A drone's camera hangs between two side plates on four of these, 1,200 a year in all. They take out fine vibration and also hold the camera's tilt by friction, so the pilot can change it by hand without a tool.

The side plate is 2.5 mm thick. The lower bush sits in a 4.8 mm hole as a pivot; the upper one slides along a slot 4.9 mm wide. A metal sleeve of 3.2 mm diameter runs through each. The camera's face is 1.4 mm from the plate's inner side, and the sleeve's 8 mm flange stands 0.6 mm off its outer side. The sleeve's length keeps its flange 4.5 mm from the camera; the plate between them is printed in PA12.

The camera weighs 16 g. No metal may touch the plate.

The bush is a grooved ring, compression moulded in silicone. I choose 40 Shore A: soft enough to button into its hole by hand, firm enough to press on the plate.

Friction comes from the groove. It is 2.2 mm wide for a 2.5 mm plate, so each flange is squeezed by 0.15 mm. When free, the inner flange is 1.55 mm thick and the outer one 0.75 mm. The whole bush is 4.5 mm long, which just fills the space between camera and sleeve flange. The squeeze is therefore set by the sleeve's length and the plate's thickness, whatever the screw's torque. A plate printed 0.1 mm too thin takes 0.1 mm off the 0.3 mm that the two flanges share. I therefore have each plate measured with a caliper beside the hole and the slot, and none under 2.4 mm is fitted.

The neck is 4.8 mm, to fill the pivot hole and slide in the slot. The flanges are 7.5 mm across, wide enough to rub on the plate beside the slot and still covered by the sleeve's flange. The bore matches the 3.2 mm sleeve. How well the friction holds is still to be tested, on a 2.4 mm plate too.

The model, in build123d:

```python
"""Camera bush. 40 Shore A. Its groove is narrower than the side plate (the cheek), so that both flanges press on it and keep the tilt. z = 0 is the groove's end nearer the camera, and +z points away from the camera."""

import math
from build123d import *

STOP_GAP = 0.4
PRONG_X = 11
BUSH_BORE, BUSH_NECK, BUSH_D, BUSH_OUTSIDE, BUSH_SQUEEZE = 3.2, 4.8, 7.5, 0.6, 0.15
CHEEK_IN = PRONG_X + STOP_GAP
CHEEK_OUT = 13.9
CAMERA_W = 20


def face_up(edges):
    face = Face(Wire(edges))
    return face if face.normal_at().Z > 0 else -face


def outline(corners):
    """A face bounded by straight lines and corner arcs."""
    ends, edges = [], []
    for k, (x, y, r) in enumerate(corners):
        p = Vector(x, y)
        a, b = ((Vector(*corners[j][:2]) - p).normalized() for j in (k - 1, (k + 1) % len(corners)))
        half = math.acos(a.dot(b)) / 2
        ends.append((p + a * (r / math.tan(half)), p + (a + b).normalized() * (r / math.sin(half) - r), p + b * (r / math.tan(half))))
    for k, (start, middle, end) in enumerate(ends):
        if corners[k][2]:
            edges.append(Edge.make_three_point_arc(start, middle, end))
        edges.append(Edge.make_line(end, ends[(k + 1) % len(ends)][0]))
    return face_up(edges)


bore = BUSH_BORE
neck = BUSH_NECK
flange = BUSH_D
below = CHEEK_IN - CAMERA_W / 2 + BUSH_SQUEEZE
grip = CHEEK_OUT - CHEEK_IN - 2 * BUSH_SQUEEZE
above = BUSH_OUTSIDE + BUSH_SQUEEZE

b, n, f, r = bore / 2, neck / 2, flange / 2, 0.35
with BuildPart() as part:
    with BuildSketch(Plane.XZ):
        add(outline([(b, -below, 0), (f, -below, r), (f, 0, 0), (n, 0, 0), (n, grip, 0), (f, grip, 0), (f, grip + above, r), (b, grip + above, 0)]))
    revolve(axis=Axis.Z)

result = part.part
```
